An emergency stop button sits on the curved nape of a service robot. It needs a flat seat there and, by ISO 13850, a yellow background.

The seat goes into a 50 mm hole in a 3.5 mm nylon shell, whose outer face curves across the robot with a radius of about 200 mm. Toward the neck it is slightly hollow: 32 mm up the slope from the hole's middle, it stands about 1.3 mm above a plane that touches it at the middle.

- Button: standard 22 mm type for a 22.3 mm panel hole, with a 30 mm bezel and a 40 mm red head.
- Its contact block, 30 × 36 mm, is fitted first; seat, button and block then go in together from outside.
- A palm may strike the button with 100 N, which the shell should take without the seat being pushed through.
- Daily wiping with disinfectant. No visible screws.
- 40 a year.

One side has to be flat for the button and the other has to match a curved shell. Printed PA12 makes that shape directly; it is then filled and painted yellow.

The flange is 64 mm across, so 12 mm of yellow shows round the red head. Its top stands 3 mm above the shell at the middle, and its underside follows the curve with 0.15 mm for adhesive. Because the shell falls away by about 32² / 400 = 2.6 mm at the sides, the flange gets thicker there. At its upper edge the shell rises by about 1.3 mm instead, which leaves 1.6 mm of flange, and 0.6 mm at the chamfered rim; the shell backs it there. A 1 mm chamfer breaks the outer edge.

A 49.6 mm spigot centres the collar in the hole. The contact block measures 47 mm across its corners, so it passes the same hole. The button clamps on 6 mm of material round a 22.3 mm hole.

The flange overlaps the shell on about 1,250 mm², so a 100 N blow presses with 0.08 MPa and does not rely on the adhesive.

CAD program (CadQuery, mm):

```python
"""Stop collar. The yellow ground of the stop button: a flat seat on the curved nape, bonded into its hole.

Drawn in its place on the robot: the origin is on the floor at the robot's upright axis, Z is up, and the back looks to +Y.
"""

import cadquery as cq

GAP = 0.4  # between printed and cut pieces
BOND = 0.15  # glue line under a trim
TORSO = ((196, 450), (216, 480), (230, 535), (236, 615), (227, 700), (210, 762), (186, 812), (159, 852), (132, 899), (121, 920))
STOP_Z, COLLAR_HOLE_D, STOP_COLLAR_D, COLLAR_RISE, COLLAR_T = 845, 50, 64, 3, 6  # the stop button on the nape
STOP_HOLE_D = 22.3  # IEC 60947-5-1 panel hole


def outline(rows):
    """The smooth line through rows of (radius, height)."""
    return cq.Edge.makeSpline([cq.Vector(*row) for row in rows])


def radius_at(rows, z):
    """A shell's radius at a height."""
    line, low, high = outline(rows), 0, 1
    for _ in range(24):
        middle = (low + high) / 2
        low, high = (middle, high) if line.positionAt(middle).y < z else (low, middle)
    return line.positionAt(low).x


def turned(rows, outset):
    """The solid that an outline, moved outward by outset, sweeps about the upright axis."""
    line = outline(rows)
    points = []
    for k in range(31):
        p, t = line.positionAt(k / 30), line.tangentAt(k / 30)
        points.append((p.x + t.y * outset, p.y - t.x * outset))
    ends = [(t.x, t.y) for t in (line.tangentAt(0), line.tangentAt(1))]
    return (
        cq.Workplane("XZ")
        .spline(points, tangents=ends, scale=False)
        .lineTo(0, points[-1][1])
        .lineTo(0, points[0][1])
        .close()
        .revolve(360, (0, 0), (0, 1))
    )


def on_skin(rows, z):
    """A plane that touches a shell at the back at that height, and looks outward."""
    slope = (radius_at(rows, z - 1) - radius_at(rows, z + 1)) / 2
    return cq.Plane(origin=(0, radius_at(rows, z), z), xDir=(-1, 0, 0), normal=(0, 1, slope))


NAPE = on_skin(TORSO, STOP_Z)

top = cq.Workplane(NAPE).workplane(offset=COLLAR_RISE)
plug = top.circle((COLLAR_HOLE_D - GAP) / 2).extrude(-COLLAR_T)
hole = top.circle(STOP_HOLE_D / 2).extrude(-COLLAR_T)

collar = (
    top.circle(STOP_COLLAR_D / 2)
    .extrude(-10)
    .faces(">Y")
    .edges()
    .chamfer(1)
    .cut(turned(TORSO, BOND))
    .union(plug)
    .cut(hole)
)

result = collar
```
